To take off a suction-held artificial leg, the wearer pulls a small valve stem 1.5 mm outward with his fingertips, against about 4 N. Design the grip for that stem. Take the stem's 4 mm shoulder as zero: beyond it an M3 thread runs from 1.5 to 6.5 mm. The surrounding cap has a 10 mm bore reaching down to −1.3 mm. At 3.2 mm this opens into a dish 19 mm wide, flaring to 26 mm at the cap's crown at 6.7 mm. At rest nothing may stand above the crown, where clothing would catch it. It gets wet with sweat; 2,000 are needed each year.

The grip must hide in the dish and still offer an edge to pull. That makes it a small mushroom, turned and tapped from acetal bar: light, rustproof and strong enough for 4 N.

A 6 mm stem stands on the shoulder, inside the 10 mm bore. At 4 mm it flares into a 16 mm head, whose underside rises to 5 mm at the rim. That leaves 1.8 mm over the dish floor for a fingernail. Beside the rim the gap grows from 1.5 mm at the floor to 5 mm at the crown.

The top lies at 6.5 mm, 0.2 mm below the crown, with a 0.5 mm chamfer. The M3 thread goes right through and grips the stem over 5 mm. The knob screws down until its foot meets the shoulder, which fixes its height.

CAD program (CadQuery, mm):

```python
"""Valve knob."""

import cadquery as cq

KNOB_H = 6.5
KNOB = ((1.5, 0), (3, 0), (3, 4), (8, 5), (8, KNOB_H - 0.5), (7.5, KNOB_H), (1.5, KNOB_H))

result = cq.Workplane("XZ").polyline(KNOB).close().revolve(360, (0, 0), (0, 1))
```
